- Ties two horizontal beams, stacked one on the other, so that they bend as one at the corner of a vehicle's deck.
- Both beams are 40 x 40 mm slotted profile with flush outer faces. From the seam between them, the slots' centrelines lie 20 mm up and 20 mm down; the slots take M8 nuts.
- Both beams end at the same place. Nothing may stand past that end, and a switch case begins 195 mm inward from it.
- Worst load: 130 N m in the plane of the outer faces, passed from the lower beam to the upper.
- Left and right corners, front and rear, should take the same piece.
- Used outdoors; 100 needed a year.

The moment has to pass through friction under screws in two rows, so length matters more than thickness. I use nearly all the room: 190 mm long and 80 mm high, which covers both beams.

Each row has four 9 mm holes at 52 mm pitch, on the slots' centrelines. The outer screws sit 78 mm from the middle and carry 130,000 × 78 / 13,520 = 750 N each. If one inner screw is left out, the worst rises to about 890 N. A preload of 8 kN at a friction of 0.15 holds 1,200 N.

The plate is laser-cut from 6 mm 6061-T6 and deburred. At the seam it sees only about 4 MPa, so strength doesn't set the thickness. Corners are rounded to 3 mm. The hole pattern is symmetrical both ways, so one piece fits all four corners.

CAD program (FreeCAD, mm):

```python
"""Joint plate."""

import FreeCAD as App
import Part
from FreeCAD import Vector

Z = Vector(0, 0, 1)


def row(count, pitch):
    return [(k - (count - 1) / 2) * pitch for k in range(count)]


CLEAR = {3: 3.4, 4: 4.5, 5: 5.5, 6: 6.6, 8: 9, 10: 11}
BIG = 40
HALF = BIG / 2
PLATE = 6
JOINT_L, JOINT_PITCH = 190, 52
JOINT_HOLES = [(x, z) for x in row(4, JOINT_PITCH) for z in (-HALF, HALF)]


def block(x, y, z, r):
    """A box centred on the Z axis, its upright edges rounded."""
    box = Part.makeBox(x, y, z, Vector(-x / 2, -y / 2, 0))
    upright = [e for e in box.Edges if e.BoundBox.ZLength > z / 2]
    return box.makeFillet(r, upright)


def make_joint_plate():
    plate = block(JOINT_L, 2 * BIG, PLATE, r=3)
    holes = [Part.makeCylinder(CLEAR[8] / 2, PLATE, Vector(x, y, 0), Z) for x, y in JOINT_HOLES]
    return plate.cut(holes)


result = make_joint_plate()
Part.show(result)
```
